- Connects one swinging side beam of a field robot to a bevel differential in the body. It turns only ±15 degrees, slowly.
- Positions along the axis, from the robot's middle:
  - bevel gear, bore 24.95 with an 8 mm keyway; its back must stand at 75
  - bearing ring, bore 25, from 75 to 109.1
  - stop lever, bore 30, keyed, 430 to 464
  - loose spacer, bore 30.2, 464 to 481.5, through which the end screw clamps the lever
  - bearing ring, bore 30, 481.5 to 511.5
  - beam's boss, bore 30, keyed, 511.5 to 581, held on by an M10 screw in the shaft's end
- A cross shaft of 25 diameter passes through the middle. A plate's edge passes 21 below the axis at 124 to 128.
- Torque 250 N m from boss to gear or lever; 1.5 kN across the axis at 550.
- 20 a year.

Torque settles the inner end. At 250 N m the 25 mm seat, counted only to the bottom of its key seat (21 mm), sees 137 MPa in shear. Quenched and tempered 42CrMo4 carries that with margin for the notch. At the outer bearing, 1.5 kN at 60 mm bends the 30 mm end with about 34 MPa.

The middle stays at the bar's 34 mm, which clears the plate by 4 mm. Its two ends are the shoulders: at 109.1 for the bearing ring, which in turn sets the gear's back at 75, and at 430 for the stop lever. Only the ends are turned.

The inner seat is ground to 24.99 mm: the bearing slides over it, and the gear grips it with 0.04 mm of interference. The outer end is 29.97 mm, so lever, bearing and boss slide on.

Three key seats, milled in line, keep gear, lever and boss at one angle. The shaft ends at 580, 1 mm inside the boss, so the end screw clamps the boss and not the shaft.

CAD program (FreeCAD, mm):

```python
"""Half-shaft."""

import math
import FreeCAD as App
import Part
from FreeCAD import Vector

BODY_W = 960
SKIN = 1.5
MITRE_BACK = 75
GEAR_SEAT_D = 24.99
SHAFT_D, PIVOT_D, SHAFT_BAR_D, SHAFT_START = 25, 30, 34, 29
BLOCK_RING = (19.8, 14.3)
GEAR_BLOCK = MITRE_BACK + BLOCK_RING[0]
SHAFT_STEP = GEAR_BLOCK + BLOCK_RING[1]
FLANGE_RING = (3, 33)
LEVER_X = 430
LEVER_T = 34
KEY_W = 8
KEY_SEAT = 4
KEY_PRESS = 0.02
GEAR_KEY = 40
LEVER_KEY = 32
BOSS_KEY = 63
SLIP = 0.03
BOSS_END = 581
BAND_IN = BODY_W / 2 - SKIN
BUFFER_X = LEVER_X + LEVER_T / 2
BOSS_X = BAND_IN + FLANGE_RING[1]
PITCH = {3: 0.5, 4: 0.7, 5: 0.8, 6: 1, 8: 1.25, 10: 1.5}


def turned(profile):
    """A half section of (radius, z) points, revolved about Z."""
    points = [Vector(r, 0, z) for r, z in profile]
    half = Part.Face(Part.makePolygon(points + points[:1]))
    return half.revolve(Vector(0, 0, 0), Vector(0, 0, 1), 360)


def drilled_depth(d, depth):
    return depth + 3 * PITCH[d]


def tapped(d, depth, z, way):
    """A blind thread on the axis, from z toward way (1 or -1), with its core hole and the drill's point."""
    core, deep = (d - PITCH[d]) / 2, drilled_depth(d, depth)
    tip = deep + core * math.tan(math.radians(20))
    return turned([(r, z + way * h) for r, h in ((0, 0), (d / 2, 0), (d / 2, depth), (core, depth), (core, deep), (0, tip))])


def key_seat(d, middle, length, width=KEY_W, depth=KEY_SEAT):
    """A shaft's round-ended key seat, on its +X side."""
    x = d / 2 - depth
    r = (width - KEY_PRESS) / 2
    low, high = middle - length / 2, middle + length / 2
    a, b = Vector(x, -r, low + r), Vector(x, r, low + r)
    c, e = Vector(x, r, high - r), Vector(x, -r, high - r)
    seat = Part.Wire([
        Part.Arc(a, Vector(x, 0, low), b).toShape(),
        Part.LineSegment(b, c).toShape(),
        Part.Arc(c, Vector(x, 0, high), e).toShape(),
        Part.LineSegment(e, a).toShape(),
    ])
    return Part.Face(seat).extrude(Vector(depth + 4, 0, 0))


GEAR_KEY_AT = MITRE_BACK - 2 - GEAR_KEY / 2
BOSS_KEY_AT = (BOSS_X + BOSS_END) / 2
SHAFT_END, END_THREAD = BOSS_END - 1, 22


def make_half_shaft(stock=0):
    """Z is the distance from the middle of the robot. The gear's seat is turned with stock, and ground."""
    seat = GEAR_SEAT_D + 2 * stock
    pivot = PIVOT_D - SLIP
    seat_lead, pivot_lead = 1 + stock, 1
    shaft = turned([
        (0, SHAFT_START),
        (seat / 2 - seat_lead, SHAFT_START),
        (seat / 2, SHAFT_START + seat_lead),
        (seat / 2, SHAFT_STEP),
        (SHAFT_BAR_D / 2, SHAFT_STEP),
        (SHAFT_BAR_D / 2, LEVER_X),
        (pivot / 2, LEVER_X),
        (pivot / 2, SHAFT_END - pivot_lead),
        (pivot / 2 - pivot_lead, SHAFT_END),
        (0, SHAFT_END),
    ])
    shaft = shaft.cut(tapped(10, END_THREAD, SHAFT_END, -1))
    shaft = shaft.cut(key_seat(SHAFT_D, GEAR_KEY_AT, GEAR_KEY))
    shaft = shaft.cut(key_seat(PIVOT_D, BUFFER_X, LEVER_KEY))
    shaft = shaft.cut(key_seat(PIVOT_D, BOSS_KEY_AT, BOSS_KEY))
    return shaft


result = make_half_shaft()
Part.show(result)
```
